Two cameras look out of a robot's head through one wide window, and this part closes it: 10 a year. Heights count from the head's underside. The front wall is bowed, with an inner radius of 250 mm about an upright axis. The window in it is 132 mm wide and runs from 15 to 52.5 mm. Inside, the head's roof is at 56 mm and there is room to 70 mm either side of the middle.

The lenses sit 39 mm either side, 15 mm across, with their fronts about 5.5 mm behind the wall's inner face at the tightest place. They must see through the part, while people outside should see one dark band and no camera bodies. It carries no load beyond a fingertip's push, and is fitted from inside.

A dark band that cameras can see through means smoked acrylic. It costs the cameras some light, so their exposure has to be set with it in place.

I cut it by laser from 2 mm sheet, which leaves the lenses about 3.5 mm, and bend it to the wall's curve. The outer radius is 249.9 mm, so there is 0.1 mm for glue. The bend is too tight to be sprung in cold: 1 mm in 249 mm is 0.4 % strain at the surface, which at 3 GPa is a lasting 12 MPa, and acrylic crazes in time above some 5 to 10 MPa, soonest at laser-cut edges that touch glue. So I heat the cut piece to about 160 °C, lay it over a former of 248 mm radius and let it cool there slowly, which also relieves the edges. The sheet gets the same heat once before it is cut, lying flat and free, because acrylic shrinks the first time: thin extruded sheet by up to 6 %, which would take 8 mm off the piece's 139 mm length and bare the window's ends. It spans 32 degrees, about 138 mm across, and overlaps the window by 3 mm at each end. In height it runs from 12 to 55.5 mm, which gives the same 3 mm above and below for the glue and stays 0.5 mm under the roof. The edges are all hidden behind the wall, so they need no polish.

CAD program (build123d, mm):

```python
"""Visor."""

from functools import cache
from build123d import *

WALL = 3
HEAD_X = 77
HEAD_FRONT = -32
HEAD_BOW = 12
HEAD_BOW_R = (HEAD_X**2 + HEAD_BOW**2) / (2 * HEAD_BOW)
VISOR_Z = (12, 55.5)
VISOR_T = 2
VISOR_R = HEAD_BOW_R - WALL - 0.1 - VISOR_T  # inside
VISOR_ANGLE = 32


@cache
def make_visor():
    centre = (0, HEAD_FRONT + HEAD_BOW_R)
    with BuildPart() as part:
        with BuildSketch(Plane.XY.offset(VISOR_Z[0])):
            with BuildLine():
                CenterArc(centre, VISOR_R + VISOR_T / 2, -90 - VISOR_ANGLE / 2, VISOR_ANGLE)
            trace(line_width=VISOR_T)
        extrude(amount=VISOR_Z[1] - VISOR_Z[0])
    return part.part


result = make_visor()
```
